A drone's forward camera, 8 g in mass, has to hang under the nose of its top plate. Take as datum the plate's underside, midway between two posts that stand 43 mm to either side. Each post is 12 mm thick and steps down to a 10 mm neck for its last 3 mm below the plate. The camera body is 19 mm wide and high and 18 mm long, with a 14 mm lens that stands 10 mm out in front. It turns about two M2 × 5 screws in the middle of its sides, 20 mm ahead of the datum and 17 mm below it. Its tilt is set once on the bench, anywhere from level to 30° up, and must then hold against rotor vibration. The video transmitter's top lies 27 mm below the plate, and its front 10 mm ahead of the datum. We build 400 drones a year and want no tooling for this part.

With 400 a year and no tooling, this bracket is printed in PA12. The load is only a few grams, so thin sections will do.

A flat bar, 14 mm wide, spans the two posts. Its 10.3 mm holes drop over their necks, and the top plate holds it down without screws of its own. A bar drawn just as thick as the necks are high, 3 mm, would leave that grip to chance: it can come out of the printer some 0.2 mm thin, and then it rattles. So the flat top of bar and cheeks is drawn 0.4 mm higher, which makes the bar 3.4 mm thick, and still 3.2 mm if it prints thin. After printing, the top is rubbed down on a flat sheet of abrasive paper until the bar's ends measure 3.05 to 3.15 mm, which the plate's screws squeeze tight.

Two cheeks, each 2 mm thick, reach forward and down from the bar to the pivot. They stand 19 mm apart, so they lie against the camera's sides, and the M2 screws squeeze them onto it. Friction then holds any angle from level to 35° up, without a slot or stop. The screws pass through 2.4 mm holes and keep 3 mm of thread in the camera.

The cheeks end in a 5 mm radius round the pivot. Their lowest edge is 22 mm below the plate, which leaves 5 mm above the transmitter. The camera itself hangs lower and comes nearest when level, with its back 1 mm ahead of the transmitter's front. At 35° its lens clears the plate by 0.4 mm.

The model, in FreeCAD:

```python
"""Camera yoke. A bar between the front standoffs, with two cheeks that reach forward under the nose. The origin lies midway between them, at the top plate's underside."""

import math
import FreeCAD as App
import Part
from FreeCAD import Vector

CLEAR = {2: 2.4, 3: 3.4, 4: 4.5, 5: 5.5}
PLATE_GAP = 42
DECK_Z = 18  # top of the lower plate
ROOF_Z = DECK_Z + PLATE_GAP  # underside of the top plate
STANDOFFS = [(side * x, y) for x, y in ((43, -86), (99, 36), (39, 141)) for side in (-1, 1)]
SPIGOT_D, SPIGOT_H = 10, 3  # at the top of each standoff; the front pair carries the camera's yoke
CAMERA_W = 19
CAMERA_Y = -106
CAMERA_Z = 43
YOKE_W, YOKE_PLAY, CHEEK_T, CHEEK_R = 14, 0.3, 2, 5
YOKE_SPARE = 0.4  # on the flat top, rubbed down after printing until the bar's ends measure 3.05 to 3.15


def rounded_outline(corners):
    """A face through corners (y, z, radius)."""
    points = [Vector(0, y, z) for y, z, radius in corners]
    bends = []
    for i, corner in enumerate(points):
        radius = corners[i][2]
        back = (points[i - 1] - corner).normalize()
        ahead = (points[(i + 1) % len(points)] - corner).normalize()
        half = back.getAngle(ahead) / 2
        start = corner + back * (radius / math.tan(half))
        middle = corner + (back + ahead).normalize() * (radius / math.sin(half) - radius)
        end = corner + ahead * (radius / math.tan(half))
        bends.append((start, middle, end))
    edges = []
    for i, (start, middle, end) in enumerate(bends):
        edges.append(Part.LineSegment(bends[i - 1][2], start).toShape())
        if corners[i][2] > 0:
            edges.append(Part.Arc(start, middle, end).toShape())
    return Part.Face(Part.Wire(edges))


YOKE_X, YOKE_Y = STANDOFFS[1]

pivot = (CAMERA_Y - YOKE_Y, CAMERA_Z - ROOF_Z)
front, chin = pivot[0] - CHEEK_R, pivot[1] - CHEEK_R

r = YOKE_W / 2
slot = Part.Wire([
    Part.LineSegment(Vector(-YOKE_X, -r, YOKE_SPARE), Vector(YOKE_X, -r, YOKE_SPARE)).toShape(),
    Part.Arc(Vector(YOKE_X, -r, YOKE_SPARE), Vector(YOKE_X + r, 0, YOKE_SPARE), Vector(YOKE_X, r, YOKE_SPARE)).toShape(),
    Part.LineSegment(Vector(YOKE_X, r, YOKE_SPARE), Vector(-YOKE_X, r, YOKE_SPARE)).toShape(),
    Part.Arc(Vector(-YOKE_X, r, YOKE_SPARE), Vector(-YOKE_X - r, 0, YOKE_SPARE), Vector(-YOKE_X, -r, YOKE_SPARE)).toShape(),
])
yoke = Part.Face(slot).extrude(Vector(0, 0, -SPIGOT_H - YOKE_SPARE))
for side in (-1, 1):
    yoke = yoke.cut(Part.makeCylinder((SPIGOT_D + YOKE_PLAY) / 2, SPIGOT_H + YOKE_SPARE + 2, Vector(side * YOKE_X, 0, -SPIGOT_H - 1)))

cheek = rounded_outline([(YOKE_W / 2, YOKE_SPARE, 0), (front, YOKE_SPARE, 2), (front, chin, CHEEK_R), (pivot[0] + CHEEK_R, chin, CHEEK_R), (YOKE_W / 2, -SPIGOT_H, 0)]).extrude(Vector(CHEEK_T, 0, 0))
cheek = cheek.cut(Part.makeCylinder(CLEAR[2] / 2, CHEEK_T + 2, Vector(-1, *pivot), Vector(1, 0, 0)))
cheeks = [cheek.translated(Vector(side * (CAMERA_W + CHEEK_T) / 2 - CHEEK_T / 2, 0, 0)) for side in (-1, 1)]

result = yoke.multiFuse(cheeks).removeSplitter()
Part.show(result)
```
